Cross member in the lower storey of a 130 kg six-legged robot; it ties a left and a right leg to the body. Datum: centre of its upper face, x along it.
- Lies under a 5 mm deck. M6 screws at x ±22; 8 mm dowels, fast in the deck, at (25, 15) and (−25, −15).
- Leg pivots at x ±225: barrel 41.98, M5 screws 28 to each side along x, flange 72 × 44 underneath.
- M6 leg stops at x ±245.8, y ±26.9.
- Actuator screws, M5 with 11 mm washers underneath, at x ±66.8, y 0 and x ±89.1, y ±29; they slide 4 mm along x.
- Castor posts, 10 mm hexagons with M5 studs, underneath at ±28.5, ±28 about each pivot.
- M8 tether eye in the rear side, 17.5 down.
- Loads: 650 N a castor, 1.6 kN sideways a pivot, 160 N m of yaw.
- Three a year.

Nearly everything here is a hole in one flat face, with bending between the castors and the middle. That suits a channel: 80 × 30 with 5 mm walls, 600 long, sawn from 6061-T6 stock, web up.

The 70 mm between the flanges is set by what sits inside. The actuator washers reach 29 + 5.5 = 34.5 from the centre line, which leaves 0.5 mm a side.

A castor at 650 N, about 200 mm out from the dowels, bends the channel with 130 N m. The section there has about 2,190 mm³, so the stress is near 60 MPa against a yield of 276.

All the web's holes and slots are cut in one set-up, so the two pivot bores keep their distance from the dowels. The dowel holes are 8.03, because the beam must lift off its dowels by hand. The pivot, castor and stop screws thread straight into the web. The eye's hole is drilled afterwards in a jig.

The part in FreeCAD (millimetres):

```python
"""Lower beam."""

import math
import FreeCAD as App
import Part
from FreeCAD import Vector

DOWEL_SLIP = 0.03  # on the holes of a beam, a shoulder plate or a chain wheel, which is lifted off its dowels by hand
CLEAR = {2: 2.4, 3: 3.4, 4: 4.5, 5: 5.5, 6: 6.6, 8: 9}
LEG_X = 225
BEAM_H, BEAM_WALL = 30, 5
LEG_BEAM_L = 600
LOWER_BEAM_W = 80
POST_X = 22
BEAM_DOWEL, BEAM_DOWEL_AT = 8, (25, 15)  # two a beam, fast in the deck: a yaw of 160 N m bears on them with 69 MPa
EYE_BOLT = (8, 13, 20, 6)
EYE_DROP = (BEAM_H + BEAM_WALL) / 2
CASTOR_HOLES = (28.5, 28)
HOUSING_BARREL = (42, 8)
HOUSING_SCREW = 28
SWING_CHAIN = dict(pitch=9.525, large=36, small=12, teeth=52)  # ISO 606 06B-1; its teeth are links
STOP_R = 34
STOP_PIN = (8, 28)
STOP_STUD = (10, 8)
OVERRUN = 2
STAND_SCREW = 30
STAND_SPREAD = 75
TENSION = 4
LEG_SWING = (-35, 35)
Y = Vector(0, 1, 0)
Z = Vector(0, 0, 1)


def corners(x, y, z=0):
    return [(sx * x, sy * y, z) for sx in (-1, 1) for sy in (-1, 1)]


def drill(spots, way, d, depth):
    return [Part.makeCylinder(d / 2, depth, Vector(*p), way) for p in spots]


def pitch_radius(belt, pulley):
    return belt[pulley] * belt["pitch"] / (2 * math.pi)


def centres(belt):
    """The distance between the pulleys at which the belt is taut."""
    r1, r2, c = pitch_radius(belt, "large"), pitch_radius(belt, "small"), 100
    for _ in range(30):
        a = math.asin((r1 - r2) / c)
        c = (belt["pitch"] * belt["teeth"] - math.pi * (r1 + r2) - 2 * a * (r1 - r2)) / (2 * math.cos(a))
    return c


def polar(r, degrees):
    a = math.radians(degrees)
    return (r * math.cos(a), r * math.sin(a), 0)


SWING_CENTRES = centres(SWING_CHAIN)
STAND_HOLES = [polar(STAND_SCREW, 180 + k * STAND_SPREAD) for k in (-1, 0, 1)]


def slot(x, y, separation, d, depth):
    """A slot along x, from z = 0 down."""
    h, r = separation / 2, d / 2
    a, b = Vector(x - h, y - r, 0), Vector(x + h, y - r, 0)
    c, e = Vector(x + h, y + r, 0), Vector(x - h, y + r, 0)
    wire = Part.Wire([
        Part.LineSegment(a, b).toShape(),
        Part.Arc(b, Vector(x + h + r, y, 0), c).toShape(),
        Part.LineSegment(c, e).toShape(),
        Part.Arc(e, Vector(x - h - r, y, 0), a).toShape(),
    ])
    return Part.Face(wire).extrude(Vector(0, 0, -depth))


def tension_slots(hand):
    """The slots in which the stands of these limbs' swing actuators slide."""
    return [slot(hand * (LEG_X - SWING_CENTRES + x), hand * y, TENSION, CLEAR[5], BEAM_WALL)
            for x, y, _ in STAND_HOLES]


def stop_spots(hand):
    """The two studs that end a limb's swing, about its axis."""
    beyond = OVERRUN + 2 * math.degrees(math.asin((STOP_PIN[0] + STOP_STUD[0]) / 4 / STOP_R))
    heading = 90 - 90 * hand
    low, high = LEG_SWING
    return [polar(STOP_R, heading + hand * angle) for angle in (low - beyond, high + beyond)]


def beam_dowels():
    """On a diagonal, which is the other one in a piece that is fitted upside down."""
    return [(s * BEAM_DOWEL_AT[0], s * BEAM_DOWEL_AT[1], 0) for s in (-1, 1)]


length = LEG_BEAM_L
width = LOWER_BEAM_W
axis_x = LEG_X

beam = Part.makeBox(length, width, BEAM_H, Vector(-length / 2, -width / 2, -BEAM_H))
beam = beam.cut(Part.makeBox(length, width - 2 * BEAM_WALL, BEAM_H,
                             Vector(-length / 2, -width / 2 + BEAM_WALL, -BEAM_WALL - BEAM_H)))

holes = []
for x in (-axis_x, axis_x):
    holes += drill([(x, 0, 0)], -Z, HOUSING_BARREL[0], BEAM_WALL)
    holes += drill([(x + s * HOUSING_SCREW, 0, 0) for s in (-1, 1)], -Z, 5, BEAM_WALL)
    holes += drill([(x + dx, dy, 0) for dx, dy, _ in corners(*CASTOR_HOLES)], -Z, 5, BEAM_WALL)
holes += drill([(s * POST_X, 0, 0) for s in (-1, 1)], -Z, CLEAR[6], BEAM_WALL)
holes += drill(beam_dowels(), -Z, BEAM_DOWEL + DOWEL_SLIP, BEAM_WALL)
for hand in (1, -1):
    holes += drill([(hand * axis_x + x, y, 0) for x, y, _ in stop_spots(hand)], -Z, 6, BEAM_WALL)
    holes += tension_slots(hand)
holes += drill([(0, width / 2, -EYE_DROP)], -Y, CLEAR[EYE_BOLT[0]], BEAM_WALL)

result = beam.cut(holes)
Part.show(result)
```
